This shaft carries the last wrist axis's drive from a motor in a robot's forearm to a bevel gear in the wrist. Stations run forward from the end face of the motor's shaft.

- Coupling: 20 mm bore, slot for a 6 mm key, reaches to 28 mm.
- A tube that turns on its own surrounds the shaft from 31 to 343, with a 22 mm bore.
- Lip seal for 20 mm at 343 to 348. The shaft is pushed in from the front, motor end first, through this lip.
- Ball bearing 6002 (bore 15) at 350 to 359, which locates the shaft.
- Spacer and shim, bore 15, to 366.
- Bevel gear at 366 to 383, bore 14, 5 mm key, clamped by an M5 screw and washer on its front face.
- 11 N m peak, 5,700 rpm, in oil.
- 1,000 needed yearly.

The tube's bore and the seal settle the main diameter: 20 mm, running 1 mm clear all round. I start from hardened shafting, since the lip needs a hard ground surface, and turn only the front end down. A shoulder stops the bearing on a 15 mm seat. A 14 mm stub follows for the gear and ends 0.5 mm short of its face, so the washer clamps the gear and not the shaft. The M5 thread is 11 mm deep.

Torsion in the stub is 16 × 11 N m / (π × 14³), about 20 MPa before the keyway. Over 350 mm the shaft whirls near 20,000 rpm, far above 5,700. The first 30 mm are ground 0.04 under size to slide into the coupling, and a 20° ramp on that end opens the lip as the shaft goes in. The edges of the 6 mm keyway behind the ramp would nick the lip, so a fitting sleeve, at most 0.5 mm thick to pass the tube, covers them on the way in. It comes off behind the tube before key and coupling go on.

The part in CadQuery (millimetres):

```python
"""Centre shaft. z runs forward from its motor end, which lies 2 mm ahead of the end face of the motor's shaft."""

import cadquery as cq

FOREARM = 1200
SLIP, SNUG = 0.04, 0.012  # play of spigots; interference of bearing seats (k5)
WRIST_SHAFT_LENGTH = 36
ARM_SEAM = 770
CARTRIDGE_FOOT = 34
BEARINGS = {"6002": (15, 20.4, 32, 9)}  # bore, inner ring, outside, width
EDGE = 0.5
RAMP = (1.1, 3)  # 20 degrees, on a shoulder or shaft end that passes a seal
SHAFT, KEY, KEY_LENGTH, KEY_DEPTH = 20, 6, 14, 3.5  # DIN 6885
STUB, STUB_PLAY, STUB_KEY, STUB_KEY_DEPTH = 14, 0.01, 5, 3


def keyway(d, z, width, depth):
    plane = cq.Plane((d / 2, 0, z), (0, 0, 1), (1, 0, 0))
    return cq.Workplane(plane).workplane(offset=-depth).slot2D(KEY_LENGTH, width).extrude(depth + 1)


A6_MOTOR_X = ARM_SEAM - 5
CENTRE_SHAFT_X = A6_MOTOR_X + WRIST_SHAFT_LENGTH + 2
MITRE_Z = (16, 33)
MITRE_STUB = [z + 0.5 for z in MITRE_Z]  # they end short of their gears' faces
CENTRE_SEAT = BEARINGS["6002"][0]
CENTRE_SPACER = 6
CENTRE_BEARING = CARTRIDGE_FOOT + CENTRE_SPACER + BEARINGS["6002"][3]  # takes the first mitre gear's thrust
CENTRE_APEX = FOREARM - CENTRE_SHAFT_X
CENTRE_SHAFT = CENTRE_APEX - MITRE_STUB[0]

spigot_r = (SHAFT - SLIP) / 2
seat_r = (CENTRE_SEAT + SNUG) / 2
stub_r = (STUB - STUB_PLAY) / 2
CENTRE_PROFILE = [
    (0, 0),
    (spigot_r - RAMP[0], 0),
    (spigot_r, RAMP[1]),
    (spigot_r, 30),
    (SHAFT / 2, 30),
    (SHAFT / 2, CENTRE_APEX - CENTRE_BEARING),
    (seat_r, CENTRE_APEX - CENTRE_BEARING),
    (seat_r, CENTRE_APEX - MITRE_STUB[1]),
    (stub_r, CENTRE_APEX - MITRE_STUB[1]),
    (stub_r, CENTRE_SHAFT - EDGE),
    (stub_r - EDGE, CENTRE_SHAFT),
    (0, CENTRE_SHAFT),
]

result = (
    cq.Workplane("XZ")
    .polyline(CENTRE_PROFILE)
    .close()
    .revolve(360, (0, 0, 0), (0, 1, 0))
    # M5 thread, 11 deep, drilled three pitches deeper
    .faces(">Z")
    .workplane(origin=(0, 0, CENTRE_SHAFT))
    .cboreHole(4.2, 5, 11, depth=14)
    .cut(keyway(SHAFT, 13, KEY, KEY_DEPTH))
    .cut(keyway(STUB, CENTRE_APEX - sum(MITRE_STUB) / 2, STUB_KEY, STUB_KEY_DEPTH))
)
```
